Each leg of a module's swinging bail needs a follower that moves a slider and also clicks the bail shut. With two to a module, that makes 100,000 a year.

Take y as the distance from the module's middle, in mm. The leg is 0.5 mm strip with its inner face at y 9.4 and a Ø0.8 hole. The slider's cheek lies from y 8.65 to 9.15 and has a cam slot 1.5 wide, which loads the follower sideways with about 6 N. The leg holds the follower's inner end on a cast land at y 8.0. On opening, that end must climb a step 0.15 high with a 40° flank, then slide along a groove. Outside the leg, nothing may pass y 11. It can only be fitted from inside, through the slot, and must never come loose.

Fitted from inside and fixed for good: that describes a shoulder rivet. It is cold headed from soft stainless 304 wire of the tail's thickness. The body takes about 3.1 mm of that wire, nearly four diameters, so it is upset in two blows, and the tail stays soft enough to rivet.

The body is 1.2 mm thick and 1.4 long, from the leg to the land, and has 0.3 mm of play in the cam slot. Its shoulder seats on the leg's inner face. The 0.8 mm tail passes through the strip and is riveted over to a domed head, 1.2 across and 0.5 high, which ends at y 10.4.

The inner end is rounded to 0.2 mm. That is more than the step's height, so the stud meets the flank on a curve and climbs instead of catching.

With the leg sprung out, the cam's 6 N acts up to about 0.9 mm from it. The resulting 5.4 N·mm puts about 110 MPa in the tail.

CAD program (FreeCAD, mm):

```python
"""Cam stud. A shoulder rivet, as set: its body runs in the slider's cam slot and bears on the cast land; its head stands on the outside of the bail's leg.

The origin is on the stud's axis at the leg's inner face (y 9.4); z points outward, away from the module's middle.
"""

import FreeCAD as App
import Part
from FreeCAD import Vector

SHEET = 0.5
STUD_HEAD_D = 1.2
STUD_HEAD_H = 0.5
STUD_HEAD_R = 0.4
STUD_D = 1.2
STUD_R = 0.2
RIVET_D = 0.8
STUD_END_Y = 8
BAIL_Y = 9.65
LEG_Y = BAIL_Y - SHEET / 2
STUD_LENGTH = LEG_Y - STUD_END_Y


def edges_at(shape, z):
    return [e for e in shape.Edges if abs(e.CenterOfMass.z - z) < 1e-5]


body = Part.makeCylinder(STUD_D / 2, STUD_LENGTH, Vector(0, 0, -STUD_LENGTH))
rivet = Part.makeCylinder(RIVET_D / 2, SHEET)
head = Part.makeCylinder(STUD_HEAD_D / 2, STUD_HEAD_H, Vector(0, 0, SHEET))

stud = body.multiFuse([rivet, head]).removeSplitter()
stud = stud.makeFillet(STUD_R, edges_at(stud, -STUD_LENGTH))
stud = stud.makeFillet(STUD_HEAD_R, edges_at(stud, SHEET + STUD_HEAD_H))

result = stud
Part.show(result)
```
